- Function: connect motor magnets, brake and rear bearing of a robot's elbow to the gear's hollow input.
- z = 0 is the end face of the gear's input shaft: 42 mm outside, 29 mm bore, six M3 threads 4.5 mm deep on a 35.5 mm circle, for M3 × 8 screws.
- Magnet ring: 51 mm bore, bonded, from z = -0.5 to 17.5.
- Slipping brake disc: 50.3 mm bore, front face at z = 23. Disc, shims and washer need 4 mm, then a DIN 471 circlip for a 50 mm shaft. The washer pushes with 380 N.
- Bearing 45 × 55 × 6: from z = 31.5.
- Encoder hub: screws into the far end at z = 39.5 with M43 × 1, on a 42 mm pilot that reaches in to z = 27. A shim of 0.2 to 1.8 mm, drawn as 1 mm, lies between the hub and the end face; with the thinnest, the hub's 43 mm collar dips 0.8 mm into the shaft.
- A 25 mm cable tube passes through.
- 3000 rpm; 3 N m when the brake slips.
- Inside a closed housing; the brake's faces are greased. Yearly need: 600.

Torque hardly matters: 3 N m in the 2 mm tube under the magnets gives about 0.4 MPa. Concentric seats and thin threaded walls decide. I turn it from tempered 42CrMo4 and grind the seats. Aluminium would be lighter, but only 1 mm of metal is left between the M43 thread and the 45 mm bearing seat.

A skirt runs 4 mm over the gear's 42 mm hub and centres the shaft there. Six screws pass through a 4 mm web. The magnet seat is 50.94 mm, with room for glue, and ends at a 57 mm collar. The collar's other face is the brake's friction face.

Behind it come the 50 mm brake seat with its circlip groove, and a small shoulder for the bearing. Under the magnets the bore is opened from 42 to 47 mm to save weight. The 42 mm bore behind it guides the encoder hub.

The part in build123d (millimetres):

```python
"""Rotor shaft 25. Here z = 0 is the output face of the elbow's housing; the brief's z = 0, the end face of the gear's input shaft, lies at z = 52.5."""

import math
from types import SimpleNamespace as Sizes
from build123d import *

LEAD = 0.5  # lead-in chamfer
EDGE = 0.3  # lead-in on thin walls
SLIP = 0.02  # off a pilot's radius
BOND = 0.03  # glue line
CLEAR = {2.5: 2.9, 3: 3.4, 4: 4.5, 5: 5.5, 8: 9}
LARGE_PIN = Sizes(d=4, length=10, proud=4)  # ISO 2338 m6, pressed into a reamed hole
COUPLING_25 = Sizes(r=60, neck=57, spigot=52.5, groove=10.5, front=9, m=4, screw=12, screw_z=-4.6, count=12, pin=LARGE_PIN)
GEAR_25 = Sizes(size=25, flange=115, thick=9, circle=102, m=4, screw=16, body=90, depth=27.5, out=21, length=54.5, bore=29, shaft=35,
                face=76, out_circle=57, out_screw=12, hub=42, hub_circle=35.5, hub_m=3, ratio=120, rated=87, average=140, peak=217, momentary=395, grams=2040)
ROTOR_SCREWS = 6
MOTOR_25 = Sizes(d=85, stack=14, overhang=5.5, gap_d=63, bore=51, rim=2.2, slots=18, poles=20, torque=1.5, rpm=3000, grams=(177, 175, 127))
OUTPUT_FACE = -2
ROTOR_WEB = 4
DISC_THICK = 1.5
SHIM = 0.5
WAVE_HIGH = 1.5  # brake's wave washer, as fitted
PLATE_THICK = 6
PLATE_STEP = 0.5
POST_ANGLES = (0, 120, 240)
HUB_WALL = 1.5
MOTOR_HUB = Sizes(pitch=1, thread=4.5, bearing=9, deep=12.5)  # fine thread, tube bearing's front face and pilot, from the shaft's end inward
OVER_THREAD = 0.05  # on the radius of what passes a hub's thread
GAP_SHIM = 1  # under each hub; it is chosen with a depth gauge, so that the magnet ring lies within 0.05 of its gap
THREAD_RELIEF = 1.5
MAGNET_THICK = 1
READ_GAP = 1.5  # board to magnet ring; the reader chip takes 1 of it
BOARD_THICK = 1.6
BRACKET_WALL = 1.5
TUBE_PAST_BOARD = 10.5
LARGE_ENCODER = Sizes(reader="iC-MU", pole=1.28, pairs=64, apart=3.6, ring=(20.5, 28))
LARGE_BOARD = Sizes(r=55, hole=14, posts=51, notch_angle=20, notch=8, brake=37, saddle=25, encoder=LARGE_ENCODER,
                    tube=14, bore=10.5, seat=12.5, slim=70, thread=24, bearing=("6805", 37, 7), spanner=15.5, snap=Sizes(thick=1.5, wide=2.3, groove=38, slot=1.6))


def joint_sizes(guarded=False, tie_boss=None, pocket_round=0, **given):
    """A joint's named sizes, with the heights of its stack worked out from them."""
    j = Sizes(guarded=guarded, tie_boss=tie_boss, pocket_round=pocket_round, **given)
    j.r = j.coupling.r
    j.seam = j.tee + j.end
    j.seat = OUTPUT_FACE + j.gear.out
    j.gear_end = j.seat + j.gear.depth
    j.input_end = OUTPUT_FACE + j.gear.length
    j.stack = j.gear_end + 2 + j.motor.overhang
    j.stack_end = j.stack + j.motor.stack
    j.disc = j.stack_end + j.motor.overhang + 2
    j.disc_r = j.pin + 0.5
    j.clip_z = j.disc + DISC_THICK + 2 * SHIM + WAVE_HIGH
    j.plate = j.disc + DISC_THICK + 2
    j.plate_back = j.plate + PLATE_THICK
    j.plate_r = j.chamber - PLATE_STEP
    j.board_z = j.plate_back + j.standoff
    j.board_top = j.board_z + BOARD_THICK
    j.hub_seat = j.board_z - READ_GAP - MAGNET_THICK - HUB_WALL
    j.shaft_end = j.hub_seat - GAP_SHIM
    j.shaft_bore = j.bearing[0] / 2 - HUB_WALL
    j.hub_thread = 2 * j.shaft_bore + MOTOR_HUB.pitch
    j.hub_z = j.shaft_end - MOTOR_HUB.deep
    j.steady_z = j.shaft_end - MOTOR_HUB.bearing
    j.bearing_end = j.shaft_end - 2
    j.bearing_z = j.bearing_end - j.bearing[2]
    j.tube_step = j.board_top + READ_GAP - GAP_SHIM
    j.tube_end = j.board_z + TUBE_PAST_BOARD
    j.post_foot = j.board_top + BRACKET_WALL if j.posts == j.board.posts else j.plate_back
    j.post_lengths = [j.post_high if a == 0 else j.post_low for a in POST_ANGLES]
    j.mouth = j.shoulder + j.coupling.groove  # where the next housing's face stands, along the branch
    return j


ELBOW = joint_sizes(tee=61, end=58, branch=59, shoulder=72, blend=10, gear=GEAR_25, motor=MOTOR_25, coupling=COUPLING_25, board=LARGE_BOARD,
                    crown=44, cap_high=11, speed=150, chamber=56.5, bearing=(45, 55, 6), preload=(0.5, 4), brake_seat=50, clip=(2, 47, 2.15, 6.9, 5.1),
                    washer=(60, 0.9, 380, 4), pin=37, tooth=5, shaft_wall=2, skirt=5,
                    standoff=12, posts=51, post_high=30, post_low=15, plate_m=3, plate_circle=52, pocket_from=18)


def polar(r, angle, z=0):
    return Vector(r * math.cos(math.radians(angle)), r * math.sin(math.radians(angle)), z)


def contour(corners):
    """Lines (a, b) and arcs (a, b, middle, radius) through corners (r, z); a third number rounds the corner, or chamfers it if negative."""
    cuts = []
    for before, here, after in zip(corners[-1:] + corners[:-1], corners, corners[1:] + corners[:1]):
        p, size = Vector(here[:2]), here[2] if len(here) > 2 else 0
        u, v = (Vector(before[:2]) - p).normalized(), (Vector(after[:2]) - p).normalized()
        half = math.radians(u.get_angle(v)) / 2
        back = size / math.tan(half) if size > 0 else -size
        middle = p + (u + v).normalized() * (size / math.sin(half) - size) if size > 0 else None
        cuts.append((p + u * back, p + v * back, middle, size))
    edges = []
    for (a, b, middle, size), following in zip(cuts, cuts[1:] + cuts[:1]):
        if size:
            edges.append((a, b, middle, size) if size > 0 else (a, b))
        if (following[0] - b).length > 1e-6:
            edges.append((b, following[0]))
    return edges


def half_section(corners, plane=Plane.XZ):
    """The sketch of a turned piece."""
    with BuildSketch(plane) as section:
        with BuildLine():
            for a, b, *arc in contour(corners):
                ThreePointArc(a, arc[0], b) if arc else Line(a, b)
        make_face()
    return section.sketch


def turned(corners):
    with BuildPart() as piece:
        revolve(half_section(corners), Axis.Z)
    return piece.part


def ring(inner, outer, low, high):
    return turned([(inner, low), (outer, low), (outer, high), (inner, high)])


def circle_of(diameter, count, z, flip=False):
    return [Location(polar(diameter / 2, 360 * k / count, z), (180 * flip, 0, 0)) for k in range(count)]


def rotor_shaft_section(j, groove=True):
    g, front, web = j.gear, j.input_end - 4, j.input_end + ROTOR_WEB
    magnets, collar, brake, journal = j.motor.bore / 2 - BOND, j.motor.bore / 2 + 3, j.brake_seat / 2 - 0.03, j.bearing[0] / 2 + 0.005
    bore, mouth, (_, groove_d, slot, _, _) = j.shaft_bore, j.hub_thread / 2 + OVER_THREAD, j.clip  # the mouth takes the hub's collar when its shim is thin
    # The groove is that of DIN 471. The land behind it is 2 wide, less than the standard's 4.5: it bears only the washer's push.
    clip = [(brake, j.clip_z + j.clip[0] - slot), (groove_d / 2, j.clip_z + j.clip[0] - slot), (groove_d / 2, j.clip_z + j.clip[0]), (brake, j.clip_z + j.clip[0])]
    return [(g.hub / 2 + SLIP, front, -LEAD), (magnets, front, -LEAD), (magnets, j.stack_end + 2), (collar, j.stack_end + 2, -EDGE), (collar, j.disc, -EDGE), (brake, j.disc),
            *(clip if groove else []), (brake, j.bearing_z - 0.5, -EDGE), (journal + 1.2, j.bearing_z - 0.5), (journal + 1.2, j.bearing_z), (journal, j.bearing_z),
            (journal, j.shaft_end, -EDGE), (mouth, j.shaft_end), (mouth, j.shaft_end - GAP_SHIM), (bore, j.shaft_end - THREAD_RELIEF),
            (bore, web), (g.bore / 2, web), (g.bore / 2, j.input_end), (g.hub / 2 + SLIP, j.input_end)]


def rotor_hollow(j):
    """Radius and ends of the recess that lightens the shaft under its magnets."""
    return j.motor.bore / 2 - j.shaft_wall, j.input_end + ROTOR_WEB + 0.5, j.disc - j.shaft_wall


j = ELBOW

with BuildPart() as shaft:
    revolve(half_section(rotor_shaft_section(j)), Axis.Z)
    add(ring(0, *rotor_hollow(j)), mode=Mode.SUBTRACT)
    with Locations((0, 0, j.shaft_end)):
        Hole(j.hub_thread / 2, MOTOR_HUB.thread + THREAD_RELIEF)
    with Locations(*circle_of(j.gear.hub_circle, ROTOR_SCREWS, j.input_end + ROTOR_WEB)):
        Hole(CLEAR[j.gear.hub_m] / 2, ROTOR_WEB + 1)

result = shaft.part
```
